On the roof of a cotton candy kiosk lies a group of loose sign ornaments, and this one is the flower that tops the pile. It isn't fastened. It leans across two flat pieces and touches an edge of each; the edges are 110 mm apart in plan, and one is 25 mm higher than the other. It must lie there steadily, carry nothing but itself, and keep its colour under a roof or indoors. People lift it on and off by hand when the kiosk is moved, so sharp points are out. 300 a year.

A flat flower needs only an outline, so it is routed from one slab of coloured acrylic, 25 mm thick. The colour goes right through, and scratches from handling don't show another material.

The two edges are √(110² + 25²) = 113 mm apart along the slope. The flower's nine petals reach a circle 236 mm across and its rounded notches one of about 203 mm, so it spans both edges with plenty beyond. It lies steadily when its centre is set between them. The slab weighs about 1.2 kg, which one hand can lift.

Where two petals meet, the outline would run to a sharp inside corner that no cutter can reach. Those notches are rounded to 7 mm, which a cutter of up to 14 mm can follow.

The part in build123d (millimetres):

```python
"""Topper."""

import math
from build123d import *

def polar(r, angle, about=(0, 0)):
    return (about[0] + r * math.cos(math.radians(angle)), about[1] + r * math.sin(math.radians(angle)))


ORNAMENT_T = 25
TOPPER_R = (98, 118)
TOPPER_LOBES = 9


def eased(outline, r):
    """The outline with its sharp notches and corners rounded for the cutter."""
    with BuildSketch() as sketch:
        add(outline)
        rim = sketch.face().outer_wire()
        tangents = lambda v: [
            e.tangent_at(0 if (e @ 0 - Vector(v)).length < 1e-4 else 1) for e in rim.edges() if min((e @ k - Vector(v)).length for k in (0, 1)) < 1e-4]
        fillet([v for v in rim.vertices() if abs(tangents(v)[0].dot(tangents(v)[-1])) < 0.999], r)
    return sketch.sketch


def scalloped(petals, r):
    with BuildSketch() as sketch:
        with BuildLine():
            for (notch, crown), (following, _) in zip(petals, petals[1:] + petals[:1]):
                ThreePointArc(notch, crown, following)
        make_face()
    return eased(sketch.sketch, r)


def rosette(count, radii):
    return [(polar(radii[0], 360 * k / count), polar(radii[1], 360 * (k + 0.5) / count)) for k in range(count)]


with BuildPart() as part:
    extrude(scalloped(rosette(TOPPER_LOBES, TOPPER_R), 7), ORNAMENT_T, dir=(0, 0, 1))

result = part.part
```
